Sixteen M4 cap screws on a 77 mm circle hold a robot's arm to its shoulder reducer, each tightened to about 7 kN, with heads 7 mm across. They press on the aluminium floor of a cup with an 88 mm bore and a 66 mm hole in its middle, and the part wanted here goes between the heads and that floor, so that the aluminium doesn't yield and the screws stay tight. It sits in a closed, dry space; 1,000 are needed a year.

Straight on the aluminium, a head would press with 7,000 N on π/4 × (7² − 4.5²) = 22.6 mm², or 310 MPa, which is more than the floor can bear. One steel ring under all the heads spreads this over about 2,160 mm²: 52 MPa on average. It also replaces sixteen loose washers that could fall into the joint.

The ring is 87 mm outside and 67 mm inside, so it drops into the cup with 0.5 mm to spare all round and lies fully on the floor. The 4.5 mm holes have 2.75 mm of metal on both sides. At 3 mm, C45 is stiff and hard enough under the heads.

A flat ring with holes is a plain laser job. Tumbling takes off the burrs, which would otherwise settle under load, and blackening is enough protection in here.

CAD program (OpenSCAD, mm):

```openscad
// Shoulder ring.

$fn = 192;

// output screws of the reducer
out_circle = 77;
out_bolts = 16;
out_clear = 4.5;  // clearance for M4

// steel rings under the heads of the output screws
d = 87;
bore = 67;
t = 3;

// Evenly spaced places on a circle.
module around(circle, count, start = 0) {
    for (k = [0 : count - 1])
        rotate(start + k * 360 / count)
            translate([circle / 2, 0])
                children();
}

module ring() {
    linear_extrude(t)
        difference() {
            circle(d = d);
            circle(d = bore);
            around(out_circle, out_bolts)
                circle(d = out_clear);
        }
}

ring();
```
